Cooling air at 2 bar has to pass over the top of a robot's wrist joint without getting into it. The joint's cap has a closed, flat top, 85 mm across. Your piece closes an air space on it and takes the air in and out.

From the cap's axis, with 0° toward the joint's side branch:
- three M4 threads, 7 mm deep, on a 73 mm circle at 80°, 200° and 320°;
- the cap's own screws on a 79 mm circle at 60°, 180° and 300°. They must come out with your piece in place, and need a 9 mm wide way, open to the outside.

The air fittings are push-in elbows with G1/8 threads 6 mm long and a 13 mm hexagon. Their places are yours. The air should pick up as much heat as it can. Expect weld spatter and knocks. We need 600 a year.

Air pressure is the load: 0.2 MPa on a 65 mm circle lifts with 660 N, or 220 N for each M4 screw. An 8 mm thick disc of 6061 is ample. It is turned, then milled round the two port bosses and anodised.

A 2 mm O-ring lies in a step 1.5 mm deep, squeezed by a quarter. The step needs only an outer wall, since the pressure pushes the ring outward. All screws lie outside it, so none can leak.

The chamber is 5 mm deep, which leaves 3 mm of roof: too little thread for a fitting. Two 16 mm bosses, 5 mm high, make it 8 mm.

Five ribs, 2 mm wide and 3.5 high, run from port to port and add about 40 % to the roof's area. Two are shortened to keep the ports open. The 7 mm gaps let a 6 mm cutter through. Three scallops of 4.5 mm radius clear the cap's screws.

CAD program (build123d, mm):

```python
"""Small lid."""

import math
from dataclasses import dataclass
from functools import cache
from build123d import *

METRIC = {3: (0.5, 3.4, 5.5, 2.5, 6.5), 4: (0.7, 4.5, 7, 3, 8), 5: (0.8, 5.5, 8.5, 4, 10), 6: (1, 6.6, 10, 5, 11), 8: (1.25, 9, 13, 6, 15), 10: (1.5, 11, 16, 8, 18)}
PITCH, CLEAR, HEAD, KEY, COUNTERBORE = ({d: row[k] for d, row in METRIC.items()} for k in range(5))
G18, G18_PITCH = 9.73, 0.907        # ISO 228 G1/8 air ports
SEAM = 4
LIP = 6
PILOT = 2                           # spigots of bearing, gear and end plate
BRANCH_STUB = 11
SOCKET_WALL = 5
RIM_SLOPE = 20
CAP_LEDGE = 4
CHAMBER, CORD, CORD_SEAT = 5, 2, 1.5            # air chamber under the lid and its O-ring
RIB, RIB_PITCH = 2, 9               # cooling ribs in the chamber
PORT_BOSS, PORT_RISE = 16, 5
SEAL, PLATE, STAR = 4, 6, 2         # shaft seals, motor end plate, brake star
STAR_AT = 2
LINING = 0.5
PRESSURE_PLATE = 1
BRAKE_SHIM = 0.3
PRESSURE_PLATE_AT = STAR_AT + STAR + LINING
DISC_SPRING_AT = PRESSURE_PLATE_AT + PRESSURE_PLATE + BRAKE_SHIM
BEARING_LIP, SHIM = 1, 0.6          # end plate over the rear bearing, and the shim between them
STANDOFF = 18


@dataclass(frozen=True, eq=False)
class Head:
    """Shafts, brake, encoders and drive board."""
    name: str
    bore: float             # for the cables
    tube: float             # hollow output shaft
    shaft: float            # rotor shaft at its bearings
    steady: tuple           # bearing between the two: number, bore, outside, width
    inner_seal: tuple       # between the two, in the wave generator: outside, width
    hub: float
    nut: tuple              # the hexagon on the hub: across its turned corners, across flats
    rings: tuple            # outside of the motor's and the output's encoder ring; their tracks are as wide as a read head
    star: tuple             # outside, width of a spoke
    disc: tuple             # the disc spring over the star: outside, which the linings share, and fitted height
    pin_radius: float
    posts: float            # radius of the board's standoffs
    board: float
    notch: float            # the board ends here on the branch side
    plugs: dict             # sockets on the board: middle of the pins, and the way that they face or lie

    nut_seat = property(lambda h: DISC_SPRING_AT + h.disc[1])
    thread = property(lambda h: h.hub - 1)
    hub_flats = property(lambda h: h.hub - 2)


@dataclass(frozen=True)
class Joint:
    name: str
    radius: float
    height: float           # seam to the branch's axis
    rim: float              # seam to the middle of the slanted rim
    mouth: float            # radius inside the rim
    rim_depth: float        # leaves a floor under the cap's threads
    radial: int             # screws of a connection
    cap_height: float
    cap_radius: float
    bead: float
    cap_bore: float         # radius
    cap_screw: int
    cap_circle: float       # radius
    cap_screws: tuple       # angle, grip, length
    scallop: float
    lid_radius: float
    lid: float
    lid_circle: float       # radius
    lid_turn: float
    lid_screw: int          # length
    port_circle: float      # radius
    ports: tuple
    o_ring: float           # bore
    gear_size: int          # from here on: the drive
    gear: float             # rigid ring's diameter, and the output bearing's
    pilot: float
    circle: float           # bolt circle of the rigid ring
    tie: tuple              # screws through housing, bearing and gear: thread, count, length
    dowel: int              # length
    bearing: float          # width
    race: float             # where its rings part
    cup: tuple              # diameter, length to the rigid ring, toothed width
    boss: tuple             # the cup's boss: diameter, height, bolt circle, thread, screw length, count, bore
    hub: tuple              # output flange's hub: diameter, bolt circle, thread, count, screw length
    ball: tuple             # rotor bearings: number, bore, outside, width
    motor: tuple            # outside, air gap diameter, stack, end winding, rotor bore, magnets with their back iron
    trough: tuple           # in the carrier's floor, for the lower end winding: outside, depth
    can: tuple              # motor carrier's outside, its screws' thread
    head: Head
    disc: float             # thickness of the disc spring
    torque: tuple           # at the joint: rated, which the motor gives through the gear at 75 %; the gear's repeated peak; degrees a second
    amps: tuple             # motor, rated and peak
    grams: tuple            # output bearing, gear set, stator, rotor

    branch = property(lambda j: j.radius - 0.5)
    reach = property(lambda j: j.radius + BRANCH_STUB)
    socket = property(lambda j: j.branch - SOCKET_WALL)
    bearing_z = property(lambda j: SEAM + LIP - PILOT)
    cup_z = property(lambda j: j.bearing_z + j.bearing)
    ring_z = property(lambda j: j.cup_z + j.cup[1])
    carrier_z = property(lambda j: j.ring_z + j.cup[2])
    shaft_z = property(lambda j: j.ring_z + j.head.inner_seal[1] + 0.3)
    floor_z = property(lambda j: j.carrier_z + PILOT + SEAL + 1 + j.ball[3])
    stack_z = property(lambda j: j.floor_z - j.trough[1] + 1 + j.motor[3])
    plate_z = property(lambda j: j.stack_z + j.motor[2] + j.motor[3] + 1 + PILOT)
    deck_z = property(lambda j: j.plate_z + PLATE)
    rear_z = property(lambda j: j.deck_z - BEARING_LIP - SHIM)
    board_z = property(lambda j: j.deck_z + STANDOFF)
    ledge_z = property(lambda j: j.cap_height - (j.lid_screw - j.lid) - CAP_LEDGE)
    web_z = property(lambda j: SEAM - j.tie[0] - 1)
    side = property(lambda j: Pos(j.reach, 0, j.height) * Rot(0, 90, 0))
    slant = property(lambda j: Plane(Pos(0, 0, j.rim) * Rot(0, -RIM_SLOPE, 0)))


WRIST_HEAD = Head("Wrist", bore=12, tube=15, shaft=20, steady=(6702, 15, 21, 4), inner_seal=(21, 3), hub=26, nut=(40, 36), rings=(36, 26), star=(44, 8), disc=(34, 0.7), pin_radius=24, posts=27, board=65, notch=23,
                  plugs={"shaft": (-2, 24, 0), "branch": (13.5, 12, 90), "motor": (0, -15, -90), "brake": (-22, -14.5, 90), "tool": (-12.5, 0, 90)})
SMALL = Joint("Small", radius=45, height=59.7, rim=90, mouth=36.5, rim_depth=12, radial=8,
              cap_height=121, cap_radius=42.5, bead=47.5, cap_bore=33.5, cap_screw=3, cap_circle=39.5, cap_screws=((60, 10, 16), (180, 24, 30), (300, 10, 16)), scallop=4.5,
              lid_radius=42, lid=8, lid_circle=36.5, lid_turn=80, lid_screw=14, port_circle=25, ports=(20, 140), o_ring=61,
              gear_size=20, gear=70, pilot=54, circle=62, tie=(3, 12, 40), dowel=20, bearing=16, race=48, cup=(50, 8, 6), boss=(33, 3, 25, 4, 10, 8, 19), hub=(42, 33, 4, 8, 16),
              ball=(6704, 20, 27, 4), motor=(50, 35, 15, 3, 22, 4), trough=(47, 3), can=(62, 3), head=WRIST_HEAD, disc=0.4, torque=(32, 57, 180), amps=(2.9, 5.2), grams=(390, 130, 115, 60))
ON_FLOOR = (Align.CENTER, Align.CENTER, Align.MIN)
DOWN = (0, 0, -1)
RIM_RISE = math.tan(math.radians(RIM_SLOPE))


def polar(radius, angle, z=0):
    return (radius * math.cos(math.radians(angle)), radius * math.sin(math.radians(angle)), z)


def outline(*corners, plane=Plane.XY):
    """A polygon; a third number on a corner is its chamfer or, if negative, its radius."""
    with BuildSketch() as sketch:
        Polygon(*[c[:2] for c in corners], align=None)
        for x, y, size in (c for c in corners if len(c) > 2 and c[2]):
            corner = sketch.vertices().sort_by_distance((x, y, 0))[0]
            chamfer(corner, size) if size > 0 else fillet(corner, -size)
    face = sketch.sketch.face()
    return plane * (face if face.normal_at().Z > 0 else -face)


def turn(*corners, mode=Mode.ADD):
    """Revolves corners (radius, z) about the z axis."""
    return revolve(outline(*corners, plane=Plane.XZ), Axis.Z, mode=mode)


def rod(d, start, end, at=Location(), mode=Mode.ADD):
    with Locations(at * Pos(0, 0, start)):
        return Cylinder(d / 2, end - start, align=ON_FLOOR, mode=mode)


@dataclass(frozen=True)
class Holes:
    """Like holes: places are (mouth, direction); depth is the thread's in a blind tapped hole."""
    places: list
    d: float
    depth: float
    pitch: float = 0
    through: bool = True
    counterbore: tuple = ()
    countersink: float = 0
    reamed: bool = False

    core = property(lambda h: round(h.d - h.pitch, 1))
    drilled = property(lambda h: h.depth + (0 if h.through else 2 * h.pitch))
    seats = property(lambda h: [Location(Plane(Vector(at) + Vector(way) * (h.counterbore[1] if h.counterbore else 0), z_dir=-Vector(way))) for at, way in h.places])


def clearance(places, d, depth, sunk=0, countersunk=False):
    return Holes(places, CLEAR[d], depth, counterbore=(COUNTERBORE[d], sunk) if sunk else (), countersink=2.24 * d if countersunk else 0)


def circle_of(count, diameter, z, way, first=0):
    return [(polar(diameter / 2, first + 360 * k / count, z), way) for k in range(count)]


def drill(*patterns):
    for h in patterns:
        over = 0.4 if h.countersink else 1 if any(abs(way[2]) < 0.9 for _, way in h.places) else 0
        wall = [(h.d / 2, -over), (h.d / 2, h.depth)]
        if h.counterbore:
            wall[:1] = [(h.counterbore[0] / 2, -over), (h.counterbore[0] / 2, h.counterbore[1]), (h.d / 2, h.counterbore[1])]
        if h.countersink:
            wall[:1] = [(h.countersink / 2 + over, -over), (h.d / 2, (h.countersink - h.d) / 2)]
        if h.drilled > h.depth:
            wall += [(h.core / 2, h.depth), (h.core / 2, h.drilled)]
        cutter = turn((0, -over), *wall, (0, h.drilled), mode=Mode.PRIVATE)
        with Locations(*[Plane(at, z_dir=way) for at, way in h.places]):
            add(cutter, mode=Mode.SUBTRACT)


def rim_z(j, angle):
    return j.rim + RIM_RISE * polar(j.cap_circle, angle)[0]


def cap_floors(j):
    """Angle and height of the seat of each cap screw."""
    return [(a, rim_z(j, a) + grip) for a, grip, _ in j.cap_screws]


def scallop(j, angle):
    with BuildSketch() as sketch:
        with Locations(Rot(0, 0, angle) * Pos(j.cap_circle + 10, 0)):
            SlotCenterToCenter(20, 2 * j.scallop)
    return sketch.sketch


def lid_places(j, z):
    return circle_of(3, 2 * j.lid_circle, z, DOWN, j.lid_turn)


def lid_holes(j):
    return [clearance(lid_places(j, j.lid), 4, j.lid),
            Holes([(polar(j.port_circle, a, j.lid + PORT_RISE), DOWN) for a in j.ports], G18, j.lid + PORT_RISE - CHAMBER, G18_PITCH)]


def chamber_radius(j):
    return j.o_ring / 2 - 0.4


def lid_ribs(j):
    """They run the way that the air takes from port to port."""
    across, half_turn = sum(j.ports) / 2, (j.ports[1] - j.ports[0]) / 2
    line, reach, _ = polar(j.port_circle, half_turn)
    room = chamber_radius(j) - RIB_PITCH + RIB
    with BuildSketch() as ribs:
        for x in (k * RIB_PITCH for k in range(-3, 4) if abs(k * RIB_PITCH) < room - 2):
            half = min(math.sqrt(room ** 2 - x ** 2), reach - G18 if abs(x - line) < G18 else room)
            with Locations(Rot(0, 0, across) * Pos(x, 0)):
                SlotOverall(2 * math.floor(half), RIB, rotation=90)
    return ribs.sketch


@cache
def make_lid(j):
    """Closes the air chamber on top of a cap."""
    cord, chamber = j.o_ring / 2 + CORD + 0.1, chamber_radius(j)
    with BuildPart() as lid:
        turn((0, CHAMBER), (chamber, CHAMBER), (chamber, CORD_SEAT), (cord, CORD_SEAT), (cord, 0), (j.lid_radius, 0, 0.3), (j.lid_radius, j.lid), (0, j.lid))
        extrude(Pos(0, 0, CORD_SEAT) * lid_ribs(j), amount=CHAMBER - CORD_SEAT)
        for angle in j.ports:
            rod(PORT_BOSS, j.lid, j.lid + PORT_RISE, Pos(polar(j.port_circle, angle)))
        if j.lid_radius > j.cap_circle:
            for angle, _ in cap_floors(j):
                extrude(scallop(j, angle), amount=j.lid, mode=Mode.SUBTRACT)
        drill(*lid_holes(j))
    return lid.part


result = make_lid(SMALL)
```
